- Holds one video antenna at the waist of a drone, pointing out and up at about 45 degrees.
- Datum: axis of a 5 mm post, y outward, z = 0 at the underside of the main plate above it.
- The post runs down from z = 0. It is 5 mm across down to z = −3 and again from z = −12, and between them narrows evenly to 3.6 mm at z = −7.5. A soft part round it ends at z = −12.
- The plate is 3 mm thick. Its edge lies at y = 3.2 from x = −6 to 6, then falls back at 45 degrees on both sides; the corners have 3 mm radii.
- Antenna stem: 3 to 3.5 mm across, with a thinner lead that goes on to a socket below the plate. The antenna comes with its plug fitted, so the lead can't be threaded through a closed hole.
- The antenna must not swing round in flight or break off in a crash.
- The same piece must serve left and right.
- 4,000 a year.

A rigid arm would snap in a crash, so this is TPU, which also lets it hold by stretch alone. A sleeve with a 4.7 mm bore grips the 5 mm post over about 4 mm at the top and 1 mm at the bottom, and stands clear of its waist. It is 0.2 mm longer than its room, so it sits without play.

A sleeve alone could turn. Two wings, 2.7 mm thick, therefore wrap the plate's corners and press on its edge by 0.2 mm. They reach about 12 mm to each side and stop just below the plate's top.

The antenna's tube rises at 47 degrees. Its 2.7 mm bore grips stems of 3 to 3.5 mm for 11 mm, up to a shoulder that passes only the lead. A 2 mm slit along the tube lets the lead in from the side. Behind the shoulder the slit turns down and opens underneath, toward the socket.

Apart from the slit the piece is symmetrical, and turned half round it fits the other side, so one mould serves both. The slit also springs open to release the core that forms the bore.

The model, in CadQuery:

```python
"""Side antenna holder."""

import math
import cadquery as cq

SIDE_POST = (0, 34.3)
DRAFT, LEAD_IN = 1, 0.3                 # on moulded walls, and at the mouths of bores and sockets
POST_D = 5
POST_L = 15
STRETCH, SQUEEZE = 0.3, 0.2                                             # TPU bores are smaller, and sleeves longer, than what they fit
SLEEVE_D, SLEEVE_BORE = 7.6, POST_D - STRETCH
PILOT_H = 1
SHOULDER = (6, 37.5)
CRADLE_T = 2
STEM_D, STEM_LEAD_IN = 3, 0.5
STEM_BORE, STEM_DEPTH, STEM_LEAD_WAY = STEM_D - STRETCH, 11, 2
WING_T, WING_TIP, WING_BOTTOM, WING_TOP = 2.7, 10.2, -4, 2.6            # the wings press on the plate's corner
SOCKET_D, SOCKET_SLIT, SOCKET_ANGLE, SOCKET_MOUTH, SOCKET_L, SOCKET_DEPTH = 7.3, 2, 47, (15.2, 7.8), 20, 12.5
SOCKET_COLLAR_D, SOCKET_COLLAR_L, BLEND = 7.9, 1.5, 1


def fore_and_aft(corners):
    return [(-x, y, r) for x, y, r in reversed(corners)]


def rounded(corners):
    """A sketch of straight edges with a radius at each corner."""
    points = [(x, y) for x, y, _ in corners]
    sketch = cq.Sketch().polygon(points + points[:1])
    for x, y, r in corners:
        if r:
            sketch.reset().vertices(cq.selectors.NearestToPointSelector((x, y, 0))).fillet(r)
    return sketch.reset()


def post_bore(d, z0, z1):
    """The room for a post in a soft fitting, with a lead-in at the top, where the post enters."""
    r = d / 2
    return (
        cq.Workplane("XZ")
        .polyline([(0, z0), (r, z0), (r, z1 - LEAD_IN), (r + LEAD_IN, z1), (0, z1)])
        .close()
        .revolve(360, (0, 0, 0), (0, 1, 0))
    )


def stem_seat(slit, reach, depth):
    """The room for an antenna's stem and lead, down from z = 0. Its slit reaches along x."""
    r = STEM_BORE / 2
    slot = cq.Workplane(origin=(0, 0, -depth)).box(reach, slit, depth, centered=(False, True, False))
    return (
        cq.Workplane("XZ")
        .polyline([(0, 0), (0, -depth), (STEM_LEAD_WAY / 2, -depth), (STEM_LEAD_WAY / 2, -STEM_DEPTH), (r, -STEM_DEPTH),
                   (r, -STEM_LEAD_IN), (r + STEM_LEAD_IN, 0)])
        .close()
        .revolve(360, (0, 0, 0), (0, 1, 0))
        .union(slot)
    )


def side_seat():
    """The seat in a side holder. Behind the shoulder its slit turns down, and lets the antenna's lead out underneath."""
    seat = stem_seat(SOCKET_SLIT, SOCKET_D, SOCKET_DEPTH).val().moved(cq.Location(SOCKET_PLANE))
    _, y, z = SOCKET_PLANE.toWorldCoords((0, -SOCKET_SLIT / 2, -SOCKET_DEPTH)).toTuple()
    mitre = SOCKET_SLIT * math.tan(math.radians(90 - SOCKET_ANGLE) / 2)
    return (
        cq.Workplane("YZ")
        .workplane(offset=-STEM_LEAD_WAY / 2)
        .polyline([(y, z), (y, WING_BOTTOM), (y + SOCKET_SLIT, WING_BOTTOM), (y + SOCKET_SLIT, z - mitre)])
        .close()
        .extrude(SOCKET_D + STEM_LEAD_WAY / 2)
        .union(cq.Workplane(obj=seat))
    )


WING_EDGE = SHOULDER[1] - SIDE_POST[1] - SQUEEZE
SOCKET_PLANE = cq.Plane((0, *SOCKET_MOUTH), (1, 0, 0),
                        (0, math.cos(math.radians(SOCKET_ANGLE)), math.sin(math.radians(SOCKET_ANGLE))))

corner, foot = SHOULDER[0], PILOT_H + CRADLE_T - SQUEEZE - POST_L
drop, slant = WING_TIP - corner, WING_T / math.sqrt(2)
wing = [(corner, WING_EDGE, 3), (WING_TIP, WING_EDGE - drop, 0.5), (WING_TIP + slant, WING_EDGE - drop + slant, 0.5),
        (corner + 2 * slant - WING_T, WING_EDGE + WING_T, 4)]
bore, seat = post_bore(SLEEVE_BORE, foot, 0), side_seat()
base = cq.Plane((0, 0, WING_BOTTOM), (1, 0, 0), (0, 0, 1))
wings = (
    cq.Workplane(base)
    .placeSketch(rounded(wing + fore_and_aft(wing)))
    .extrude(WING_TOP - WING_BOTTOM, taper=DRAFT / 2)
)

collar = cq.Workplane(SOCKET_PLANE).circle(SOCKET_COLLAR_D / 2).extrude(-SOCKET_COLLAR_L)
behind = cq.Workplane(origin=(0, WING_EDGE + WING_T / 2, WING_BOTTOM)).box(40, 40, 40, centered=(True, False, False))
wing_back = WING_EDGE + WING_T
blended = cq.selectors.BoxSelector(
    (-SOCKET_D / 2 - 0.3, wing_back - 0.2, WING_BOTTOM - 0.1),
    (SOCKET_D / 2 + 0.3, wing_back + 0.2, WING_TOP + 0.1),
    boundingbox=True,
)

# the sleeve's head, which joins it to the wings
head = (
    cq.Workplane(base)
    .moveTo(-SLEEVE_D / 2, 0)
    .threePointArc((0, -SLEEVE_D / 2), (SLEEVE_D / 2, 0))
    .lineTo(SLEEVE_D / 2, WING_EDGE + WING_T / 2)
    .lineTo(-SLEEVE_D / 2, WING_EDGE + WING_T / 2)
    .close()
    .extrude(-WING_BOTTOM, taper=DRAFT / 2)
)
sleeve = cq.Workplane(base).circle(SLEEVE_D / 2).extrude(foot - WING_BOTTOM, taper=DRAFT / 2)

holder = (
    cq.Workplane(SOCKET_PLANE)
    .circle(SOCKET_D / 2)
    .extrude(-SOCKET_L)
    .union(collar)
    .intersect(behind)
    .union(wings)
    .edges(blended)
    .fillet(BLEND)
    .cut(seat)
    .union(head)
    .union(sleeve)
    .cut(bore)
)

result = holder
```
